Servo leads run from an animatronic face to a circuit board behind it. A tug on a lead must not reach its plug.

- Up to eight flat leads, each of three 1.1 mm cores side by side (3.3 wide), pass upward behind the rear edge of a plywood shelf.
- That edge is 15 mm high and 136 long. The leads stand at a pitch of 10.16 mm, symmetrical about its middle, in line with their plugs.
- Six leads are fitted at first; the other two places stay empty.
- The circuit board's lower edge is 12 mm above the middle of the shelf's edge, and 6 mm behind it.
- It must hold all leads at once and come off with a screwdriver.

One is needed, for indoor use.

A grooved bar, screwed against the shelf's edge, holds every lead with two screws. Each groove is 4 mm wide, so a 3.3 mm lead lies flat in it. It is 0.9 deep for a 1.1 mm lead, so the insulation is squeezed by 0.2 mm when the bar meets the wood. The wood stops the screws from crushing the cores, and an empty groove changes nothing for its neighbours.

The bar is plywood, 86 x 12 x 9. Its 12 mm height stays within the shelf's edge and 6 mm below the circuit board.

The two screws sit at 30.5 mm each side, midway between grooves, where 6.2 mm of wood leaves about 1.5 mm each side of a 3.2 mm hole. They stand inboard of the outermost leads, so the pressure is spread along the bar.

Grooves, holes and outline are routed from one side in one set-up.

The part in CadQuery (millimetres):

```python
"""Lead clamp. The origin is the middle of its outer face; z points to the shelf's edge, and y points up along the leads."""

import cadquery as cq

SMALL_CLEAR = 3.2
PITCH = 2.54
HEADERS = [((k - 3.5) * 4 * PITCH, -18) for k in range(8)]
CLAMP_L = 86
CLAMP_W = 12
CLAMP_T = 9
GROOVE_W, GROOVE_DEEP = 4, 0.9
CLAMP_SCREW_XS = (-12 * PITCH, 12 * PITCH)

clamp = (
    cq.Workplane("XY")
    .box(CLAMP_L, CLAMP_W, CLAMP_T, centered=(True, True, False))
    .faces(">Z")
    .workplane()
    .pushPoints([(x, 0) for x, _ in HEADERS])
    .rect(GROOVE_W, CLAMP_W)
    .cutBlind(-GROOVE_DEEP)
    .pushPoints([(x, 0) for x in CLAMP_SCREW_XS])
    .hole(SMALL_CLEAR)
)

result = clamp
```
